Sensors, circuit boards and up to 6 kg of payload ride on this top platform of an indoor teaching robot. Positions in mm: x forward, y left, from the robot's centre.

- Stands on four posts, M3, at (-114, ±66) and (34.5, ±79). Nothing may support it further forward.
- Lidar stand: M3 at (60, 0) and (38.3, ±12.6). Lidar lead near (29, 0), in a grommet for a 12 mm hole.
- Camera: M3 studs at (119.5, ±17).
- Board stack: M2.5 at x = -69.5 and -20.5, y = ±29. Adapter below: M2.5 at (46.5, 24) and (65.5, 24).
- Antenna bulkheads, 6.35 mm thread, at (-93, ±64).
- Four flat cables, each 8.4 mm wide, rise behind the stack. The battery's two leads, the computer's supply lead and a USB lead pass through on the left, at x = -32 to -10, y = 64 to 70. USB plugs of 16 x 8 mm must pass through.
- Load: 59 N between the posts; a hand may press on the camera with 50 N.
- Volume: 2,000 a year, no press tooling; low mass.

Between the posts the span is 148.5 mm. With 59 N in the middle, the moment is 59 x 148.5 / 4 = 2,190 N mm. The 168 mm width loses 30 mm to two side slots, so 1.9 mm sheet works at about 26 MPa. 6061-T6 has ample margin there, and the thin sheet keeps the top of the robot light.

The camera fixes the length: its studs are 85 mm ahead of the front posts, and the deck runs on to x = 136. A hand pressing there loads the sheet beside those posts more than the payload does.

Laser cutting makes every opening in one pass. The deck is then tumbled to take the burrs off its edges, because only the lidar's lead has a grommet. Four lead holes are 20 mm because a 16 x 8 mm plug measures 17.9 mm across its corners. The flat cables share one slot, 76 x 11 mm. Pairs of 3.4 mm holes take cable ties, and eight more are spare, for a payload rack.

The part in CadQuery (millimetres):

```python
"""Upper deck."""

from math import cos, radians, sin
import cadquery as cq

SHEET = 1.9  # stock gauge for 2 mm plate
M25_CLEAR = 2.8
M3_CLEAR = 3.4
CORNER_R = 4
POSTS = [(x, side * y) for x, y in ((-114, 66), (34.5, 79)) for side in (-1, 1)]
TAIL = [(-119, 30), (-127, 47), (-127, 59), (-121, 71), (-60, 71), (-50, 84)]
DECK_HALF = [*TAIL, (52, 84), (62, 67), (110, 67), (136, 42)]
DECK_RIBBON_SLOT = (-87, 8, 76, 11)
DECK_SIDE_SLOTS = [(-27, 68), (-27, -68)]
DECK_SIDE_SLOT = (42, 15)
DECK_LEAD_HOLES = [(-58, -52), (-58, 52), (18, -50), (18, 50)]
DECK_LEAD_HOLE_D = 20  # passes a moulded USB type A plug, 16 x 8
LIDAR_LEAD_HOLE = (29, 0, 12)  # x, y, diameter
DECK_SPARE = [(-108, 20), (-108, 42), (0, 20), (80, 20)]
LIDAR_X = 45.5
LEG_ANGLES = (0, 120, 240)
FOOT_HOLE_R = 14.5
HINGE = (130, 0)
CAMERA_STUDS = [(-10.5, -17), (-10.5, 17)]
ANTENNAS = [(-93, -64), (-93, 64)]  # x, y
SMA_HOLE = 6.5
STACK_X = -45
STACK_HOLES = [(x, y) for x in (-24.5, 24.5) for y in (-29, 29)]  # Raspberry Pi pattern, 49 x 58
ADAPTER_AT = (56, 24)
ADAPTER_HOLES = [(-9.5, 0), (9.5, 0)]
TIE_X = 98
TIE_YS = (-45, -3)
LOOM_TIE_SPAN = 9
LOOM_Y, LOOM_TIES_X = 51, (0, -32)


def polar(r, angle):
    return r * cos(radians(angle)), r * sin(radians(angle))


def both_sides(points):
    return sorted({(x, side * y) for x, y in points for side in (-1, 1)})


def shifted(points, by):
    return [(x + by[0], y + by[1]) for x, y in points]


def tie_holes(x, y):
    return [(x, y + side * LOOM_TIE_SPAN / 2) for side in (-1, 1)]


def deck_outline(half):
    return [(x, -y) for x, y in half] + half[::-1]


LIDAR_FEET = shifted([polar(FOOT_HOLE_R, a) for a in LEG_ANGLES], (LIDAR_X, 0))

deck = (
    cq.Workplane("XY")
    .polyline(deck_outline(DECK_HALF))
    .close()
    .extrude(SHEET)
    .edges("|Z")
    .fillet(CORNER_R)
)

deck = (
    deck.faces(">Z")
    .workplane(origin=(0, 0, 0))
    .pushPoints([*POSTS, *LIDAR_FEET, *shifted(CAMERA_STUDS, HINGE), *both_sides(DECK_SPARE)])
    .hole(M3_CLEAR)
    .pushPoints([*both_sides([(TIE_X, y) for y in TIE_YS]), *[hole for x in LOOM_TIES_X for hole in tie_holes(x, LOOM_Y)]])
    .hole(M3_CLEAR)
    .pushPoints([*shifted(STACK_HOLES, (STACK_X, 0)), *shifted(ADAPTER_HOLES, ADAPTER_AT)])
    .hole(M25_CLEAR)
    .pushPoints(ANTENNAS)
    .hole(SMA_HOLE)
    .pushPoints(DECK_LEAD_HOLES)
    .hole(DECK_LEAD_HOLE_D)
    .pushPoints([LIDAR_LEAD_HOLE[:2]])
    .hole(LIDAR_LEAD_HOLE[2])
    .pushPoints([DECK_RIBBON_SLOT[:2]])
    .slot2D(*DECK_RIBBON_SLOT[2:], angle=90)
    .cutThruAll()
    .pushPoints(DECK_SIDE_SLOTS)
    .slot2D(*DECK_SIDE_SLOT)
    .cutThruAll()
)

result = deck
```
